Body of an underwater lamp for 300 m, 3.0 MPa, which has to pass 15 W of heat to the sea. All depths are from the lamp's front. A glass window 26 mm across and 6 mm thick rests at 8.1 mm and is sealed round its edge by an O-ring of 1.5 mm cord; a screwed front ring 38 mm across covers it back to 12 mm. Behind the glass come a reflector of 21.8 mm and an LED module of 21.9 mm diameter, which ends at 40 mm and gives off the heat. A clamp grips a 30 mm diameter between 27 and 43 mm. A 4.5 mm cable leaves at the back and must be sealed there in epoxy. We need 200 a year.

Heat and pressure both point to metal, and every feature is round, so I turn it from 6061-T6 bar in two chuckings and hard anodise it.

The 22 mm bore holds reflector and module closely, so heat crosses a thin gap into the wall. Three grooves, 1.5 mm deep, add surface; they lie outside the clamp's band, which stays smooth at 30 mm. Under the front two the wall is still 2.5 mm, with a hoop stress of 18 MPa at depth.

The O-ring sits in a 28.4 mm step, which leaves 1.2 mm for a 1.5 mm cord, a 20% squeeze. An M33 × 1 thread with a relief groove takes the front ring.

Behind the module a 4.7 mm bore leads the cable's cores into a cup 10 mm wide and 12 mm deep. The jacket ends in the cup, 3 mm over its floor; there each core is bared for 3 mm and filled with solder. Epoxy fills cup and bore round the cores, so water in a cut cable gets no further. The tail narrows to 16 mm, since only the cup needs it, and the body ends at 64 mm.

The model, in build123d:

```python
"""Lamp body."""

from build123d import *

LAMP_CABLE = 4.5
CUP_L = 12
ENTRY_PLAY = 0.2
BEZEL_D, BEZEL_L, LAMP_D, LAMP_L, LAMP_THREAD = 38, 12, 30, 64, 33
PANE_D = 26
PANE_SEAT = -8.1
LAMP_BORE = 22
LAMP_FLOOR = -40


def outline(points):
    """A face through (x, y) corners; (x, y, r) is reached by an arc, clockwise if r is positive."""
    with BuildSketch() as sketch:
        with BuildLine():
            for a, b in zip(points, points[1:] + points[:1]):
                RadiusArc(a[:2], b[:2], b[2]) if len(b) == 3 else Line(a[:2], b)
        make_face()
    face = sketch.face()
    return face if face.normal_at().Z > 0 else -face


def half_section(points):
    """The (radius, z) outline of a round piece, to be revolved."""
    return Plane.XZ * outline(points)


def turned(outside, inside):
    """The half section between an outside and an inside line."""
    back = [(*p[:2], *(-r for r in q[2:])) for p, q in zip(inside, [*inside[1:], ()])]
    return half_section([*outside, *reversed(back)])


def groove(r0, r1, middle, width):
    revolve(half_section([(r0, middle - width / 2), (r1, middle - width / 2), (r1, middle + width / 2), (r0, middle + width / 2)]), mode=Mode.SUBTRACT)


LAMP_RELIEF = (LAMP_THREAD / 2 - 0.8, 1 - BEZEL_L, 2)  # root radius, middle, width
LAMP_FINS = [(LAMP_D / 2 - 1.5, z, 2) for z in (-19, -23, -46)]


def lamp_lines():
    thread, r, gland, cable = LAMP_THREAD / 2, LAMP_D / 2, PANE_D / 2 + 1.2, (LAMP_CABLE + ENTRY_PLAY) / 2
    outside = [(thread - 0.7, -2.3), (thread, -3), (thread, -BEZEL_L), (BEZEL_D / 2 - 1, -BEZEL_L), (BEZEL_D / 2 - 1, -14), (r, -17),
               (r, -49), (r - 1, -50), (8, -52), (8, 1 - LAMP_L), (7, -LAMP_L)]
    inside = [(gland + 0.3, -2.3), (gland, -2.8), (gland, -4.4), (PANE_D / 2 + 0.15, -4.4), (PANE_D / 2 + 0.15, PANE_SEAT),
              (LAMP_BORE / 2, PANE_SEAT), (LAMP_BORE / 2, LAMP_FLOOR), (cable, LAMP_FLOOR), (cable, CUP_L - LAMP_L), (5, CUP_L - LAMP_L), (5, -LAMP_L)]
    return outside, inside


with BuildPart() as part:
    revolve(turned(*lamp_lines()))
    for root, middle, width in (LAMP_RELIEF, *LAMP_FINS):
        groove(root, BEZEL_D / 2, middle, width)

result = part.part
```
